Two flight batteries hang under the drone's body, above its tank, and slide out to the rear. Design what carries them.

Take the centre of the body's underside as datum, y forward. Each pack is 64 wide, 195 long and 91 mm high, with 4 mm rounded edges, and weighs 2.6 kg; they stand side by side. The body has M4 holes at x ±83, y ±36. Foam pads 6 mm thick, stuck to the underside, should press on the packs. The tank's top is 100 mm below the datum. Its shoulders stand outside x ±80, up to 59 mm below the datum, and it rises again ahead of y 102. A 25 mm strap will hold the packs forward. A hard landing is about 12 g, or 610 N for both packs. The packs need air, and every gram counts. 200 a year.

A folded sheet does this in one piece: a floor, two walls up to the body, and wings turned outward for the four M4 bolts. I use 3 mm 5052-H32, which bends well to a 3.5 mm radius, laser-cut flat.

The walls stand 67.5 mm from the centre, so the packs miss the bend. The floor's upper face is 95 mm below the body. That leaves 4 mm over the packs, so the 6 mm pads are squeezed by a third, and 2 mm remain above the tank. A 38 mm lip at the front stops the packs, and the strap pulls them against it. The rear is open for sliding them out.

Windows in floor and walls save weight and let air in. Beside the floor's window, 610 N over a 135 mm span gives 10.3 N m on 102 mm of sheet: about 67 MPa on average. The walls are shorter than the floor, so the stress gathers near their ends; I estimate 100 MPa there, against a yield of 193.

The part in FreeCAD (millimetres):

```python
"""Battery tray. z = 0 is the underside of its floor, 98 mm below the body's underside; x and y are the body's."""

import FreeCAD as App
import Part
from FreeCAD import Vector

ARM_Z = 315
CLEAR = {3: 3.4, 4: 4.5, 6: 6.6}  # clearance holes
PLATE_T = 2.5
BODY_GAP = 33
FLOOR_Z = ARM_Z - BODY_GAP / 2
BELLY_Z = FLOOR_Z - PLATE_T
TRAY_T, TRAY_BEND, TRAY_Z, TRAY_HALF = 3, 3.5, 198, 64  # it hangs from the belly by its walls, and carries only the batteries
TRAY_NEAR, TRAY_FAR, TRAY_LIP, TRAY_WING, TRAY_REACH = -120, 83, 38, 58, 92
TRAY_BOLTS = [(x, y) for x in (-83, 83) for y in (-36, 36)]
TRAY_WINDOW, WALL_WINDOW = (84, 104, 14), (64, 52, 12)  # floor: width, length, corner; walls: length, height, corner


def holes(d, spots, z0, z1):
    return [Part.makeCylinder(d / 2, abs(z1 - z0), Vector(x, y, min(z0, z1))) for x, y in spots]


def nearest(solid, *points):
    return [min(solid.Edges, key=lambda e: e.CenterOfMass.distanceToPoint(Vector(*p))) for p in points]


def prism(points, direction):
    corners = [Vector(*p) for p in points]
    return Part.Face(Part.makePolygon(corners + corners[:1])).extrude(direction)


def round_corners(box, depth, radius):
    return box.makeFillet(radius, [e for e in box.Edges if abs(e.Length - depth) < 1e-6])


TRAY_RISE, TRAY_WALL_X = BELLY_Z - TRAY_T - TRAY_Z, TRAY_HALF + TRAY_BEND

t, inner, outer = TRAY_T, TRAY_BEND, TRAY_BEND + TRAY_T

profile = [(0, 0), (TRAY_WALL_X + t, 0), (TRAY_WALL_X + t, TRAY_RISE), (TRAY_REACH, TRAY_RISE), (TRAY_REACH, TRAY_RISE + t), (TRAY_WALL_X, TRAY_RISE + t), (TRAY_WALL_X, t), (0, t)]
wing = prism([(x, -TRAY_WING, z) for x, z in profile], Vector(0, 2 * TRAY_WING, 0))
wing = wing.makeFillet(inner, nearest(wing, (TRAY_WALL_X, 0, t), (TRAY_WALL_X + t, 0, TRAY_RISE)))
wing = wing.makeFillet(outer, nearest(wing, (TRAY_WALL_X + t, 0, 0), (TRAY_WALL_X, 0, TRAY_RISE + t)))

wall = TRAY_FAR + inner
profile = [(TRAY_NEAR, 0), (wall + t, 0), (wall + t, TRAY_LIP), (wall, TRAY_LIP), (wall, t), (TRAY_NEAR, t)]
floor = prism([(-TRAY_HALF, y, z) for y, z in profile], Vector(2 * TRAY_HALF, 0, 0))
floor = floor.makeFillet(inner, nearest(floor, (0, wall, t)))
floor = floor.makeFillet(outer, nearest(floor, (0, wall + t, 0)))

tray = wing.fuse(wing.mirror(Vector(0, 0, 0), Vector(1, 0, 0))).removeSplitter()
tray = tray.fuse(floor).removeSplitter()

width, length, corner = TRAY_WINDOW
floor_window = Part.makeBox(width, length, t, Vector(-width / 2, -length / 2, 0))
tray = tray.cut(round_corners(floor_window, t, corner))

length, height, corner = WALL_WINDOW
wall_window = Part.makeBox(2 * TRAY_REACH, length, height, Vector(-TRAY_REACH, -length / 2, (TRAY_RISE + t - height) / 2))
tray = tray.cut(round_corners(wall_window, 2 * TRAY_REACH, corner))

tray = tray.cut(holes(CLEAR[4], TRAY_BOLTS, TRAY_RISE, TRAY_RISE + t))

result = tray.removeSplitter()
Part.show(result)
```
